The loop handle of a pool robot's caddy is made of two shells that meet on a flat plane. Design the rear one. Positions are (across, up) in that plane, depths are behind it.

- Two hands, or one wet hand, must pass through and pull with 100 N.
- A neck, 76 × 20 mm and centred on the plane, enters from below and ends at height 68. It is 76 mm wide at its front and tapers to 75.3 mm at the plane and 74.6 mm at its rear. Its rear web's outer face lies 10 mm deep and has two 10 mm holes at (±22, 28).
- The web is to be clamped at (±25, 58) against bosses of the front shell.
- The front shell offers cored bosses at (±98, 60) and (±84, 196), ending at the plane. At (±56, 24) it has clearance holes for screws that need a hold in this part.
- It stands outdoors all summer. 30,000 a year are needed.

A hollow shell in polypropylene without glass is enough, but the grade must be UV-stabilised, as plain polypropylene turns brittle in the sun. With its mate it makes a grip about 34 mm square, and 100 N in the middle of a 208 mm span gives roughly 2 MPa if the pull lies in the plane. Square to the plane the halves, screwed together only near the span's ends, can slide on each other and bend singly: 2600 N mm on each gives about 8 MPa, still only about a quarter of the yield stress of some 30 MPa. Injection moulding forms the shell, bosses and screw wells in one straight pull.

The half is 17 mm deep with a 2.5 mm wall, and its outer edges are rounded by 10 mm for the hand. The opening is 94 mm high and 208 to 244 mm wide.

At the root, a notch lets the tapered neck in with 0.6 to 0.7 mm a side. Two pegs pass through the neck's holes, so it cannot pull out even if the clamp relaxes, and two 12 mm seats press on its web. Four screws enter from behind through wells that hide their heads. Two cored bosses beside the neck take the screws from the front, where the pull tries to open the joint.

CAD program (CadQuery, mm):

```python
"""Loop rear."""

import math
import cadquery as cq

WALL = 3  # floor of the screw wells
THIN = 2.5  # wall of the shell
DRAFT = 1
FINE = 0.6  # draft of slender bosses and of bores
PILOT = {2.9: 2.3, 3.5: 2.8, 4.2: 3.4, 4.8: 3.9}  # cored holes for thread-forming screws
CLEAR = {2.9: 3.4, 3.5: 4.2, 4.2: 5, 4.8: 5.6}
BOSS_D = 9
COLUMN_W = 76
COLUMN_T = 20
LOOP_T = 17
LOOP_OUT = [(0, -2, 500), (166, 14, 58), (130, 210, 42), (0, 215, 900), (-130, 210, 42), (-166, 14, 58)]
LOOP_IN = [(-122, 86, 16), (122, 86, 16), (104, 180, 16), (-104, 180, 16)]
LOOP_SCREWS = [(-98, 60), (98, 60), (-84, 196), (84, 196)]
HOOK_SCREWS, NECK_PEGS, PEG_D = [(-25, 58), (25, 58)], [(-22, 28), (22, 28)], 8
ROOT_SCREWS = [(-56, 24), (56, 24)]  # from the front, beside the neck


def slope(degrees):
    return math.tan(math.radians(degrees))


def centred(w, h, r=0, x=0, y=0):
    return [(x + i * w / 2, y + j * h / 2, r) for i, j in [(-1, -1), (1, -1), (1, 1), (-1, 1)]]


def outline(corners, inset=0, z=0):
    """A closed outline through corners (x, y, radius), moved inward by inset."""
    points = [cq.Vector(x, y, z) for x, y, _ in corners]
    turns = []
    for k, (p, (_, _, r)) in enumerate(zip(points, corners)):
        a = (p - points[k - 1]).normalized()
        b = (points[(k + 1) % len(points)] - p).normalized()
        corner = p + cq.Vector(-a.y - b.y, a.x + b.x, 0) * (inset / (1 + a.dot(b)))
        reach = (r - inset) * math.tan(a.getAngle(b) / 2)
        turns.append((corner - a * reach, a, corner + b * reach))
    edges = []
    for (start, way, end), following in zip(turns, turns[1:] + turns[:1]):
        edges.append(cq.Edge.makeTangentArc(start, way, end))
        edges.append(cq.Edge.makeLine(end, following[0]))
    return cq.Wire.assembleEdges(edges)


def prism(corners, z0, z1, draft, inset=0):
    """An extrusion from z0, where it has its size, to z1, narrowing by the draft."""
    foot = outline(corners, inset, z0)
    head = outline(corners, inset + (z1 - z0) * slope(draft), z1)
    return cq.Workplane(obj=cq.Solid.makeLoft([foot, head], True))


def pegs(d, z0, z1, draft, points):
    """Round bosses or holes of diameter d at z0, narrowing toward z1 by the draft."""
    height = abs(z1 - z0)
    way = cq.Vector(0, 0, math.copysign(1, z1 - z0))
    cone = cq.Solid.makeCone(d / 2, d / 2 - height * slope(draft), height, cq.Vector(0, 0, z0), way)
    return cq.Workplane("XY").pushPoints(points).eachpoint(lambda loc: cone.moved(loc))


def pilots(screw, mouth, floor, points):
    """Cored holes for thread-forming screws, with their size at half their depth."""
    return pegs(PILOT[screw] + abs(floor - mouth) * slope(FINE), mouth, floor, FINE, points)


def loop_half(inset=0):
    """The rear half of the caddy's loop handle; with an inset, its room."""
    top = LOOP_T - inset
    below = 1 if inset else 0
    return (
        prism(LOOP_OUT, -below, top, 3, inset)
        .cut(prism(LOOP_IN, -1 - below, top + 1, -3, -inset))
        .faces(">Z")
        .edges()
        .fillet(10 - inset)
    )


def neck_notch():
    half, depth = COLUMN_W / 2 + 0.3, COLUMN_T / 2 + 0.2
    return (
        cq.Workplane("XZ", origin=(0, -10, 0))
        .polyline([(-half, -1), (half, -1), (half - 0.3, depth), (0.3 - half, depth)])
        .close()
        .extrude(-24)
    )


room = (
    loop_half(THIN)
    .cut(pegs(12, LOOP_T, COLUMN_T / 2, DRAFT, HOOK_SCREWS))
    .cut(pegs(PEG_D, LOOP_T, 2, FINE, NECK_PEGS))
    .cut(pegs(BOSS_D, LOOP_T, 0, FINE, ROOT_SCREWS))
    .cut(pegs(13, LOOP_T, 0, DRAFT, LOOP_SCREWS))
)
clearance = (
    cq.Workplane("XY", origin=(0, 0, -1))
    .pushPoints(LOOP_SCREWS)
    .circle(CLEAR[4.2] / 2)
    .extrude(WALL + 2)
)

rear = (
    loop_half()
    .union(prism(centred(60, 68, 5, 0, 44), LOOP_T - 1, LOOP_T + 1.2, 20))  # raised tab over the neck
    .cut(room)
    .cut(neck_notch())
    .cut(pegs(8.8, LOOP_T + 1, WALL, FINE, LOOP_SCREWS))
    .cut(clearance)
    .cut(pegs(7, COLUMN_T / 2 - 1, LOOP_T - THIN, DRAFT, HOOK_SCREWS))
    .cut(pegs(3.4, 1, LOOP_T - 1.4, FINE, NECK_PEGS))
    .cut(pilots(4.2, -1, LOOP_T - 2, ROOT_SCREWS))
)

result = rear
```
